This housing carries the hand drive on top of a vacuum gate valve. A fixed spindle moves a nut, and the nut moves the valve's stem beside it. Datum: foot face and stem axis.
- Foot: 83 × 70 mm base, four M5 threads on a 53 mm square, 5 mm dowels at (-36, 12) and (36, -12).
- Spindle: parallel, at x = 25. Its flanged bush has a 15 mm barrel and seats at 120.8 mm; an M20 × 1 bearing nut closes the top at 147 mm. Between the two lie the spindle's 17.5 mm collar and an 18 mm thrust washer. An M3 set screw from the spindle's side of the housing, at 136.25 mm, locks the bearing nut.
- Travelling nut: its 22.9 mm round end, 20 mm high, rises from 41.5 to 92.3 mm and must be guided against tilting. A post on it reaches 131.3 mm.
- A 33 mm bellows surrounds the stem.
- At x = -33.5, a 49 × 90 mm cover takes four M4 screws, 20 mm either side, at 49 and 129 mm. Behind it, the stem's screw must be reachable.
- Stem force: 5.5 kN at worst.
- In air; bakes at 250 °C. 600 a year.

Most of this part is a hollow shell with a few accurate seats, which suits a sand casting in A356 at 600 a year. It is cast on its side with 1.5° draft. One core forms the room and is held at both the open foot and the window.

- **Nut's way:** pulling 25 mm beside the stem tilts the nut, by 5.5 kN × 25 mm = 138 Nm at worst. A 23 mm bore takes this. Lips carry it round well over half a circle, so the nut's end cannot leave it sideways. It is bored in one set-up with the foot face, which keeps it parallel to the stem, and with the dowel holes, which keep it in place.
- **Foot:** the way returns the tilting moment to the housing, so the screws see only the stem's force at their centre, 5.5/4 = 1.4 kN each. Flutes in the barrel give a key room above them.
- **Walls:** 5.5 mm round the barrel, 3.5 mm at the flutes and 3 mm beside the bored way.
- **Window:** 39 × 83 mm, for the stem's screw.
- **Stock:** foot, screw seats, bearing seat and cover face are milled. The foot's flat ends lie along the draw and, left square, would have no draft. They fall back at 1.5° from x = ±41.5 at the parting plane, by 0.5 mm over the 21 mm either side.

The part in FreeCAD (millimetres):

```python
"""Housing."""

import math
import FreeCAD as App
import Part
from FreeCAD import Vector

PIN_TIGHT = 0.03
DOWEL_D = 5
DOWEL_DEPTH = 6
FOOT_L = 83
FOOT_W = 70
FOOT_D = 92
FOOT_T = 9
FOOT_SCREWS = [(x, y) for x in (-26.5, 26.5) for y in (-26.5, 26.5)]
FOOT_DOWELS = [(-36, 12), (36, -12)]
BARREL_R, BARREL_H, BARREL_EDGE, FLUTE_R, DRAFT = 33, 142, 5, 6.5, 1.5
SPINDLE_X, BOSS_R, BOSS_H = 25, 14.5, 147
COVER_X = -33.5
COVER_Z = 89
COVER_W = 49
COVER_H = 90
COVER_SCREWS = [(u, v) for u in (-20, 20) for v in (-40, 40)]
COVER_DRILLED, COVER_TAPPED = 10, 7.5
FOOT_RIDGE = 11
SEAT_D = 40
SEATS = [(x, y) for x in (-37, 37) for y in (-37, 37)]  # milled seats under the foot screws
ROOM_R, ROOM_H, CHANNEL_R, BLOCK_Z = 27.5, 136.5, 9.3, 115
WAY_D, WAY_H, WAY_LIP_X, WAY_LIP_Z = 23, 113, 19.5, 38
WINDOW_W, WINDOW_H, WINDOW_Z = 39, 83, 90
COLLAR_H = 10
THRUST_H = 2
LINER_D = 15
LINER_RIM = 1.5
GLAND_THREAD = 20
GLAND_L = 9
GLAND_NOSE = 3.5
SET_SCREW_Z = BOSS_H - GLAND_L - GLAND_NOSE / 2
END_PLAY = 0.2
COLLAR_Z = BOSS_H - GLAND_L - GLAND_NOSE - THRUST_H - COLLAR_H
LINER_Z = COLLAR_Z - END_PLAY - LINER_RIM


def turned(*profile):
    """A solid of revolution about Z from (radius, z) corners."""
    points = [Vector(r, 0, z) for r, z in profile]
    face = Part.Face(Part.makePolygon(points + points[:1]))
    return face.revolve(Vector(0, 0, 0), Vector(0, 0, 1), 360)


def blind_hole(d, depth, wide=0, wide_depth=0):
    """A drilled hole with its point, down from z = 0; its mouth may be tapped or reamed wider."""
    mouth = [(d / 2, -wide_depth), (wide / 2, -wide_depth), (wide / 2, 0)] if wide else [(d / 2, 0)]
    return turned((0, 0), (0, -depth - d / 2 * math.tan(math.radians(20))), (d / 2, -depth), *mouth)


def roofed(low, high):
    """A slab between two heights whose faces fall away from the parting plane, y = 0."""
    drop = FOOT_W * math.tan(math.radians(DRAFT))
    outline = [(0, low), (FOOT_W, low + drop), (FOOT_W, high - drop), (0, high), (-FOOT_W, high - drop), (-FOOT_W, low + drop)]
    points = [Vector(-FOOT_D, y, z) for y, z in outline]
    return Part.Face(Part.makePolygon(points + points[:1])).extrude(Vector(2 * FOOT_D, 0, 0))


def joint_edges(joined, a, b, low, high):
    """The edges of a joined shape, between two heights, along which a and b meet."""
    edges = []
    for e in joined.Edges:
        if e.Degenerated:
            continue
        middle = e.valueAt((e.FirstParameter + e.LastParameter) / 2)
        if low < middle.z < high and all(s.distToShape(Part.Vertex(middle))[0] < 0.01 for s in (a, b)):
            edges.append(e)
    return edges


def barrel():
    """The barrel with its slightly conical top and rounded edge."""
    slope = math.atan(2 / BARREL_R)
    x = BARREL_R - BARREL_EDGE
    z = BARREL_H - 1 + BARREL_EDGE * math.tan(slope) - BARREL_EDGE / math.cos(slope)

    def on_edge(angle):
        return Vector(x + BARREL_EDGE * math.cos(angle), 0, z + BARREL_EDGE * math.sin(angle))

    end = math.pi / 2 - slope
    arc = Part.Arc(on_edge(0), on_edge(end / 2), on_edge(end)).toShape()
    sides = Part.makePolygon([on_edge(end), Vector(0, 0, BARREL_H + 1), Vector(0, 0, 0), Vector(BARREL_R, 0, 0), on_edge(0)])
    return Part.Face(Part.Wire([arc] + sides.Edges)).revolve(Vector(0, 0, 0), Vector(0, 0, 1), 360)


def housing_outside():
    corner = Vector(COVER_X, COVER_W / 2, 0)
    turn = App.Rotation(Vector(0, 0, 1), 3 - math.degrees(math.acos(BARREL_R / corner.Length)))
    blend = turn.multVec(corner * (BARREL_R / corner.Length))
    low, high = COVER_Z - COVER_H / 2 - 0.5, COVER_Z + COVER_H / 2 + 0.5

    # spindle channel, which ends in the bearing boss
    core = barrel()
    boss = Part.makeCylinder(BOSS_R, BOSS_H, Vector(SPINDLE_X, 0, 0))
    body = core.fuse(boss)
    # one flat base, hidden inside the foot
    body = body.cut(Part.makeBox(2 * FOOT_D, 2 * FOOT_D, FOOT_T, Vector(-FOOT_D, -FOOT_D, -FOOT_T / 2)))
    body = body.makeFillet(3, joint_edges(body, core, boss, 1, BOSS_H - 1))

    # the foot's flat ends fall away from the parting plane too
    ends = roofed(-FOOT_L / 2, FOOT_L / 2).rotated(Vector(0, 0, 0), Vector(0, 1, 0), 90)
    foot = Part.makeBox(2 * FOOT_D, FOOT_W, 2 * FOOT_T, Vector(-FOOT_D, -FOOT_W / 2, 0)).common(ends)
    foot = foot.common(Part.makeCylinder(FOOT_D / 2, 2 * FOOT_T)).common(roofed(-FOOT_T, FOOT_RIDGE))
    joined = body.fuse(foot)
    body = joined.makeFillet(1.5, joint_edges(joined, body, foot, FOOT_T, FOOT_RIDGE))

    # flutes over the foot screws
    flute = turned((0, FOOT_RIDGE - 0.5), (FLUTE_R, FOOT_RIDGE), (FLUTE_R, low + 2), (0, low + 12))
    for x, y in FOOT_SCREWS:
        body = body.cut(flute.translated(Vector(x, y, 0)))

    # box behind the cover, its sides running on a little into the barrel
    inner = corner + (blend - corner) * 1.05
    points = [Vector(corner.x, -corner.y, 0), Vector(inner.x, -inner.y, 0), inner, corner]
    box = Part.Face(Part.makePolygon(points + points[:1])).extrude(Vector(0, 0, BOSS_H))
    return body.fuse(box.common(roofed(low, high)))


def housing_room(beyond=1):
    """The cored room with its window, running out past foot and cover face."""
    room = Part.makeCylinder(ROOM_R, ROOM_H + beyond, Vector(0, 0, -beyond))
    room = room.makeFillet(3, [e for e in room.Edges if e.CenterOfMass.z > ROOM_H - 0.1])
    # lips, which carry the nut's way round more than half a circle
    room = room.cut(Part.makeBox(2 * ROOM_R, 2 * ROOM_R, ROOM_H, Vector(WAY_LIP_X, -ROOM_R, WAY_LIP_Z)))
    # the channel and the block that closes it
    room = room.fuse(Part.makeCylinder(CHANNEL_R, BLOCK_Z + 1 + beyond, Vector(SPINDLE_X, 0, -beyond)))
    room = room.cut(Part.makeCylinder(BOSS_R - 1, BOSS_H, Vector(SPINDLE_X, 0, BLOCK_Z)))

    r = WINDOW_W / 2
    bottom, top = WINDOW_Z - WINDOW_H / 2, WINDOW_Z + WINDOW_H / 2
    a, b = Vector(0, r, bottom + r), Vector(0, r, top - r)
    c, d = Vector(0, -r, top - r), Vector(0, -r, bottom + r)
    slot = Part.Wire([
        Part.LineSegment(a, b).toShape(),
        Part.Arc(b, Vector(0, 0, top), c).toShape(),
        Part.LineSegment(c, d).toShape(),
        Part.Arc(d, Vector(0, 0, bottom), a).toShape(),
    ])
    window = Part.Face(slot).extrude(Vector(COVER_X - beyond, 0, 0))
    return room.fuse(window)


housing = housing_outside().cut(housing_room())

# bearing bore and gland thread
housing = housing.cut(Part.makeCylinder(LINER_D / 2, BOSS_H - BLOCK_Z + 2, Vector(SPINDLE_X, 0, BLOCK_Z - 1)))
housing = housing.cut(Part.makeCylinder((GLAND_THREAD - 1) / 2, BOSS_H - LINER_Z + 1, Vector(SPINDLE_X, 0, LINER_Z)))
housing = housing.cut(Part.makeCylinder(GLAND_THREAD / 2, GLAND_L + 3, Vector(SPINDLE_X, 0, BOSS_H - GLAND_L - 2)))

# the nut's way
housing = housing.cut(Part.makeCylinder(WAY_D / 2, WAY_H + 1, Vector(SPINDLE_X, 0, -1)))

dowel_hole = blind_hole(DOWEL_D - 0.2, DOWEL_DEPTH, DOWEL_D + PIN_TIGHT, DOWEL_DEPTH - 0.7)
dowel_hole = dowel_hole.rotated(Vector(0, 0, 0), Vector(1, 0, 0), 180)
for x, y in FOOT_DOWELS:
    housing = housing.cut(dowel_hole.translated(Vector(x, y, 0)))

for x, y in SEATS:
    housing = housing.cut(Part.makeCylinder(SEAT_D / 2, 3, Vector(x, y, FOOT_T)))
for x, y in FOOT_SCREWS:
    housing = housing.cut(Part.makeCylinder(5.5 / 2, FOOT_T + 2, Vector(x, y, -1)))

cover_hole = blind_hole(3.3, COVER_DRILLED, 4, COVER_TAPPED).rotated(Vector(0, 0, 0), Vector(0, 1, 0), -90)
for u, v in COVER_SCREWS:
    housing = housing.cut(cover_hole.translated(Vector(COVER_X, -u, COVER_Z + v)))

# set screw
housing = housing.cut(Part.makeCylinder(3 / 2, BOSS_R + 1, Vector(SPINDLE_X, 0, SET_SCREW_Z), Vector(1, 0, 0)))

result = housing
Part.show(result)
```
